Air can get past the filter at two places in the dust bin's lid, and one design should serve both. Datum is the centre of the filter's well, seen from above.

The well is 85 × 41 mm at its mouth, with 3.5 mm corners, and narrows by about 0.1 mm a side halfway down. Halfway down sits the filter, whose frame is 80 × 36 mm and 8 mm high. At the mouth sits the skirt of a cover, also 80 × 36 mm. Both gaps must be closed against 1300 Pa, except where an air channel, 76 mm wide, opens the front wall at the mouth. Filter and cover are pulled out by hand for cleaning, and the seals must come out with them, not stay in the well. Dry dust only. That is two per robot, 120,000 a year.

The gap is 2.5 mm at the mouth and about 2.4 mm lower down. A foam ring that is a little too wide closes both, and die cutting gives it from flat sheet.

Inside it measures 80 × 36 mm, so it fits filter and skirt alike and is glued to them; that way it comes out with them. Outside it measures 86.7 × 42.7 mm. The band is 3.35 mm wide and is squeezed by 0.85 to 1.0 mm, a quarter to nearly a third. That seals wherever there is a wall, yet a hand can still pull it free.

The foam is 3 mm thick. The ring covers only part of the filter's 8 mm height, which keeps the sliding friction down.

The model, in OpenSCAD:

```openscad
// Filter seal, lying on z = 0. The centre of the filter's well is at x = 0, y = 90.

$fn = 96;

FILTER_SEAL_T = 3.0;
FILTER = [84.0, 40.0];
FILTER_R = 3;
FILTER_Y = 90.0;
FILTER_INSET = 2.0;
SEAL_GROW = 1.35;
eps = 0.01;

module filter_plan(grow) {
    translate([0, FILTER_Y])
        offset(r = FILTER_R + grow)
            square([FILTER.x - 2 * FILTER_R, FILTER.y - 2 * FILTER_R], center = true);
}

difference() {
    linear_extrude(FILTER_SEAL_T)
        filter_plan(SEAL_GROW);
    translate([0, 0, -eps])
        linear_extrude(FILTER_SEAL_T + 2 * eps)
            filter_plan(-FILTER_INSET);
}
```
